A tug's tiller arm is a channel folded from 3 mm steel. Swung fully down, its front wall lands on a small fixed rest. This part reinforces the wall from inside at that point.

Positions are on the wall's inner face: x from the arm's centre line, z along the arm from its hinge.

- The rest touches the outside from x −15 to 5 and from z 28 to 45.
- The flat of the wall begins at x −34, beside a bend. A slot for a gas spring opens at x 6 and runs to x 34, where the other bend begins. It reaches up to z 49, and from x 13 on up to z 114.
- A hinge cheek enters the arm through a slot that ends at z 26.
- A 400 N push at the grips, 481 mm from the hinge, acts on the rest at 36 mm: 5.3 kN.
- The part is fitted before the arm is coated. 120 a year.

The rest presses 5.3 kN into a patch of about 20 × 17 mm, on a thin wall, with one slot beside it and another ending just short of it. The part has to spread that force and stiffen the wall.

The part is a block and a cross plate, both cut by laser from 8 mm S355, welded together and then into the arm. The block is a rectangle with 1 mm corner radii. It runs from x −34 to 5, so it uses the whole flat between the bend and the gas spring's slot. Along the arm it runs from z 26 to 51, which starts at the end of the cheek's slot and covers the patch with room at both ends.

Under the rest the steel is now 11 mm thick instead of 3. The rest bears on 20 × 17 = 340 mm², about 16 MPa, which is harmless. But the 3 mm wall around the block can't carry the force to the arm's sides: the gas spring's slot cuts it off from the right side up to z 114. The force acts 29 mm from the left bend, which makes 154 N m. Even if all 88 mm of that bend from z 26 to 114 shared it, 3 mm of S355 yields right through at 88 × 3² / 4 × 355 = 70 N m. With the block alone, the wall bends for good before the push reaches 400 N.

So the cross plate stands on the block from z 32 to 40 and is welded to it and to both side walls, whose inner faces lie at x −37 and 37. It is 0.3 mm short of each, so that the part slides in from behind before the arm's back is welded on. Right of x 5 the plate starts 19 mm in from the front wall, 3 mm clear of the gas spring and its lug when the arm is down, and it ends 55 mm in. A 22 mm hole at x −6, 32 mm in, passes the leads that run up the arm. Its rims are rounded, because the leads bend there at each swing.

The right side takes 2.3 kN, and the plate bears 73 N m at x 5 on 8 × 36² / 6 = 1728 mm³: 42 MPa. Behind the hole a strip 12 mm deep is left. Its share of the 96 N m there is 2.8 kN, or 29 MPa. If it also took all 3.0 kN of the shear, 11 mm from the hole's middle, that would add 33 N m on 192 mm³, or 172 MPa: 201 MPa in all, against 355. The lower stop still needs a load test at 400 N.

The part in CadQuery (millimetres):

```python
"""Tiller block with its cross plate. Welded inside the arm's front, where that lands on the rest.

Drawn flat: y runs along the arm from the hinge, the face at z 8 lies on the wall, and z falls from there into the arm.
"""

import cadquery as cq

PANEL = 3
ARM_HALF = 40
ARM_SLOT = 26
ARM_BLOCK_T = 8
CROSS_Y, CROSS_IN, CROSS_PLAY = 32, (19, 55), 0.3    # CROSS_IN: from the front wall to the plate's start beside the block, and to its end
LEAD_HOLE, LEAD_AT, LEAD_RIM = 22, (-6, 32), 1.5     # LEAD_AT: x, and how far in from the front wall

left = 2 * PANEL - ARM_HALF
stop = (
    cq.Workplane("XY", origin=(left, ARM_SLOT, 0))
    .box(5 - left, 25, ARM_BLOCK_T, centered=False)
    .edges("|Z").fillet(1)
)

end = ARM_HALF - PANEL - CROSS_PLAY
start, back = [ARM_BLOCK_T - depth for depth in CROSS_IN]
# the cross plate ties the block to both side walls, clear of the gas spring
cross = (
    cq.Workplane("XZ", origin=(0, CROSS_Y, 0))
    .moveTo(-end, back)
    .lineTo(end, back)
    .lineTo(end, start)
    .lineTo(5 + 3, start)
    .tangentArcPoint((5, start + 3), relative=False)
    .lineTo(5, 0)
    .lineTo(-end, 0)
    .close()
    .moveTo(LEAD_AT[0], ARM_BLOCK_T - LEAD_AT[1])
    .circle(LEAD_HOLE / 2)
    .extrude(-ARM_BLOCK_T)
    .edges(cq.selectors.RadiusNthSelector(-1)).fillet(LEAD_RIM)    # spares the leads
)

result = stop.union(cross)
```
